A servo motor sits inside a robot's cast aluminium upper arm and drives a belt. This part mounts the motor on the casting and lets the belt be tensioned.

Datum: the motor's axis; x along the belt, in mm.
- Casting: four lugs, 12 wide, with M5 threads at x ±20, y ±41. Their faces are level with the motor's flange face.
- Motor: 60 square flange, 7 thick, with four clearance holes for M5 on a 70 circle at 45°; pilot 50 across, 3 high; mass 1.6 kg. The shaft points away from the lugs' faces.
- Pulley on the shaft: hub 30 across, from 8 above the flange face.
- Belt adjustment: at least 2 either way.
- Belt pull: 77 N peak, besides its tension.
- The motor has no fan, and its heat must leave through this part.
- 400 a year.

Motor flange and lugs lie in one plane, so a flat plate across both does the job, with the motor hung beneath it. It is laser cut from 8 mm 6061. Aluminium conducts about three times as well as steel, and the plate is the motor's main path for heat into the casting.

The plate is 64 × 96 mm. A 50.3 mm hole takes the motor's pilot, and the pulley's hub clears it easily. Four M5 threads go right through, so the motor is screwed on from its own side and the assembly drops in as one.

The four fixing holes are slots along the belt, 5.8 mm wide with 4 mm of travel, which gives the 2 mm either way. Washers span them. The slots leave 4 mm of metal to the plate's ends.

CAD program (FreeCAD, mm):

```python
"""J3 motor plate."""

import math
import FreeCAD as App
import Part
from FreeCAD import Vector

SERVO_400 = {"pcd": 70, "screw": 5, "pilot": 50}  # J3
J3_PLATE_T = 8


def radial(radius, degrees):
    return radius * math.cos(math.radians(degrees)), radius * math.sin(math.radians(degrees))


def bolt_circle(pcd, count, start=0):
    return tuple(radial(pcd / 2, start + 360 * k / count) for k in range(count))


def grid(xs, ys):
    return tuple((x, y) for x in xs for y in ys)


def oblong(x0, x1, y0, y1, r, thickness):
    """A rectangular plate with round corners."""
    box = Part.makeBox(x1 - x0, y1 - y0, thickness, Vector(x0, y0, 0))
    corners = [e for e in box.Edges if e.BoundBox.ZLength > thickness / 2]
    return box.makeFillet(r, corners)


J3_PLATE_SLOTS = grid((-20, 20), (-41, 41))


def slots(points, width, travel, thickness):
    r, half = width / 2, travel / 2
    tools = []
    for x, y in points:
        a, b = Vector(x - half, y - r, 0), Vector(x + half, y - r, 0)
        c, d = Vector(x + half, y + r, 0), Vector(x - half, y + r, 0)
        wire = Part.Wire([
            Part.LineSegment(a, b).toShape(),
            Part.Arc(b, Vector(x + half + r, y, 0), c).toShape(),
            Part.LineSegment(c, d).toShape(),
            Part.Arc(d, Vector(x - half - r, y, 0), a).toShape(),
        ])
        tools.append(Part.Face(wire).extrude(Vector(0, 0, thickness)))
    return tools


def holes(d, points, thickness):
    return [Part.makeCylinder(d / 2, thickness, Vector(x, y, 0)) for x, y in points]


J3_PLATE_THREADS = bolt_circle(SERVO_400["pcd"], 4, 45)

blank = oblong(-32, 32, -48, 48, 9, J3_PLATE_T)
tools = holes(SERVO_400["pilot"] + 0.3, [(0, 0)], J3_PLATE_T)
tools += slots(J3_PLATE_SLOTS, 5.8, 4, J3_PLATE_T)
tools += holes(SERVO_400["screw"], J3_PLATE_THREADS, J3_PLATE_T)

result = blank.cut(tools)
Part.show(result)
```
